- Gives a clamping lever its thread in the wall of a handrail post. Two per machine, 240 a year.
- Post: mild steel tube, 55 mm outside, 46 mm bore.
- Lever: bought, M10 × 15 with a brass tip, worked by hand at every change of patient.
- The tip presses on a 45 mm stem inside the post, which has 0.5 mm of play all round. When it bears, the lever's hub stands 14 mm from the post's bore.
- The stem must slide freely, so nothing may reach into the bore.
- The lever has to hold 675 N against sliding. With friction of 0.15 at the tip and at the wall behind, that takes about 2.3 kN of thrust.

The post's wall is 4.5 mm, only three turns of an M10 thread, and this one is turned daily. A ring welded into the wall gives it more.

It is 12 mm long, so eight turns carry the 2.3 kN. Its inner end lies at the post's bore and leaves the stem free. Its outer end stops 2 mm short of the lever's hub, so the lever tightens on the stem and never on the boss.

The outside is 18 mm, which leaves 4 mm of steel round the thread for the weld. Material is S235, like the post. It is sawn from bar, and drilled and tapped only after welding, so the heat cannot pull the thread out of line.

The model, in build123d:

```python
"""Boss M10."""

from build123d import *

BOSSES = {8: (16, 12), 10: (18, 12), 12: (22, 14)}  # threaded bosses for tube walls: outside, length
X, Y, Z = Vector(1, 0, 0), Vector(0, 1, 0), Vector(0, 0, 1)
ADD, CUT = Mode.ADD, Mode.SUBTRACT


def disc(d, at=(0, 0)):
    with BuildSketch() as sketch:
        with Locations(at):
            Circle(d / 2)
    return sketch.sketch


def prism(sketch, axis, span, mode=ADD):
    """A sketch drawn in (y, z), (x, z) or (x, y), extruded along axis from one end of span to the other."""
    plane = Plane.YZ if axis is X else Plane.XZ if axis is Y else Plane.XY
    extrude(Pos(axis * min(span)) * (plane * sketch), abs(span[1] - span[0]), dir=axis, mode=mode)


def round_tube(d, bore, span, axis=Z):
    prism(disc(d), axis, span)
    if bore:
        prism(disc(bore), axis, span, CUT)


def plain_tube(d, bore, length):
    with BuildPart() as part:
        round_tube(d, bore, (0, length))
    return part.part


d = 10

outside, length = BOSSES[d]

result = plain_tube(outside, d, length)
```
